Two beams, one a side, tie a rover's front and rear legs together below its floor. They keep the axles parallel when a front wheel hits a kerb.

Interfaces, from the beam's middle:

- Each end is screwed to a leg flange that covers 145 to 166 mm from the middle.
- Each flange has two M4 threads, 154.5 mm from the middle and 20 mm apart across the beam. They are rivet nuts, and the beam rests on their 9 mm heads, 0.8 mm off the flange.
- Between the flanges, the space behind the beam is free.

Loads: a 175 N knock at the wheel, levered over the leg, pushes or pulls the beam with about 500 N along its length.

Other points: outdoor use, 400 a year, and the screws are driven from outside.

A flat strip would carry 500 N easily in tension; it is the push that decides. A 38 × 2 mm steel strip with an 11 mm slot buckles at about 390 N, if I treat its screws, 309 mm apart, as hinges. So I fold a 12 mm lip inward along the lower edge.

The lip is 282 mm long and the leg flanges leave 290 mm between them, so it clears each by 4 mm. The beam's ends stay flat, to rest on the rivet nuts' heads. Small round reliefs end the bend cleanly.

The beam is 330 mm long, just short of the flanges' far edges. Four slots of 50 × 11 mm lighten it. The section beside them still sees only about 7 MPa of direct stress at 500 N.

S235, 2 mm thick, is laser-cut, bent once and powder coated. The M4 holes are 4.8 mm, so the legs' scatter does not stop assembly.

CAD program (CadQuery, mm):

```python
"""Side beam. The outer face lies on z = 0, y up the leg; between the legs its lower edge is folded inward."""

from math import sqrt
import cadquery as cq

PLATE = 2
CLEAR = {2.5: 2.9, 3: 3.4, 4: 4.8, 5: 5.8}  # M4 and M5 are coarse, for the powder coat and the scatter of the bends
RELIEF = 2
WHEELBASE = 414
RIVET_S = (13, 33)
RIVET_DEPTH = 11.5
BRACKET_W = 82
BEAM_W, BEAM_SLOT, BEAM_SLOT_PITCH, BEAM_SLOTS = 38, (50, 11), 71, 4
BEAM_L = WHEELBASE - BRACKET_W - 2
BEAM_LIP, BEAM_LIP_L = 12, 282

BEAM_SCREW_Y = (WHEELBASE - BRACKET_W) / 2 - RIVET_DEPTH

end, root = BEAM_LIP_L / 2, 2 * PLATE - BEAM_W / 2

plate = (
    cq.Workplane("XY")
    .rect(BEAM_L, BEAM_W)
    .extrude(PLATE)
    .edges("|Z")
    .fillet(3)
    .pushPoints([(0, root - BEAM_W / 2)])
    .rect(BEAM_LIP_L + 2 * RELIEF, BEAM_W)
    .cutBlind(PLATE)
    .pushPoints([(-end - RELIEF / 2, root), (end + RELIEF / 2, root)])
    .circle(RELIEF / 2)
    .cutBlind(PLATE)
    .rarray(BEAM_SLOT_PITCH, 1, BEAM_SLOTS, 1)
    .slot2D(*BEAM_SLOT)
    .cutBlind(PLATE)
    .rarray(2 * BEAM_SCREW_Y, RIVET_S[1] - RIVET_S[0], 2, 2)
    .circle(CLEAR[4] / 2)
    .cutBlind(PLATE)
)

# The bend and its flange, drawn in section: inner radius PLATE, outer radius 2 * PLATE
outer, inner = -BEAM_W / 2, -BEAM_W / 2 + PLATE
bend = 2 * PLATE
lip = (
    cq.Workplane("YZ")
    .moveTo(root, 0)
    .threePointArc((root - bend / sqrt(2), bend - bend / sqrt(2)), (outer, bend))
    .lineTo(outer, BEAM_LIP)
    .lineTo(inner, BEAM_LIP)
    .lineTo(inner, bend)
    .threePointArc((root - PLATE / sqrt(2), bend - PLATE / sqrt(2)), (root, PLATE))
    .close()
    .extrude(end, both=True)
    .edges("|Y and >Z")
    .fillet(2)
)

result = plate.union(lip)
```
